- Gives a cable lug's M5 screw its thread, and stays captive when the screw is out. Tightening torque: 2 N·m.
- From the top down: washers of 2.2 mm, a lug of up to 2.5 mm, a copper pad 2 mm thick with a 6.5 mm hole, and a plastic board 2 mm thick with a 9 mm hole.
- The screw is 10 mm long under its head.
- The lug must lie on the copper, and the clamping force must not pass through the board, which would creep and let the joint loosen.
- The nut is fitted from below and also keeps the pad on the board. There is no room for a spanner underneath.
- 12,000 a year.

The nut is a stepped sleeve that grows downwards: 6.6, 8.8 and 12 mm. With no undercut it can be cold headed from low-carbon steel, then knurled, tapped and zinc plated, which suits 12,000 a year.

The 6.6 mm spigot is knurled and pressed into the pad's 6.5 mm hole, so it holds against the torque without a spanner. It is 1.7 mm high in a 2 mm pad and stays below the surface, so the lug bears on copper.

The 8.8 mm collar bears on the pad from below. At 2.2 mm it is longer than the board is thick, so screw, lug, pad and nut clamp as metal alone and the board keeps 0.2 mm of play. The 12 mm flange, 1.2 mm thick, cannot pass the 9 mm hole and keeps the board captive.

Together the steps give 5.1 mm of thread. Over the thickest lug the screw engages 5 mm of it.

CAD program (FreeCAD, mm):

```python
"""Terminal nut. The knurled spigot is pressed into the pad and the flange traps the board.
The collar bears on the pad at z = 0, so the lug is clamped through metal alone."""

import FreeCAD as App
import Part
from FreeCAD import Vector

TERMINAL_THREAD = 5
FLANGE_D, FLANGE_T, COLLAR_D, SPIGOT_D, SPIGOT_H = 12, 1.2, 8.8, 6.6, 1.7  # the terminal nut
COLLAR_PLAY = 0.2
BOARD_T = 2
COLLAR_H = BOARD_T + COLLAR_PLAY
NUT_H = FLANGE_T + COLLAR_H + SPIGOT_H

spigot = Part.makeCylinder(SPIGOT_D / 2, SPIGOT_H)
collar = Part.makeCylinder(COLLAR_D / 2, COLLAR_H, Vector(0, 0, -COLLAR_H))
flange = Part.makeCylinder(FLANGE_D / 2, FLANGE_T, Vector(0, 0, -COLLAR_H - FLANGE_T))
hole = Part.makeCylinder(TERMINAL_THREAD / 2, NUT_H + 2, Vector(0, 0, -COLLAR_H - FLANGE_T - 1))

nut = spigot.multiFuse([collar, flange]).cut(hole).removeSplitter()

result = nut
Part.show(result)
```
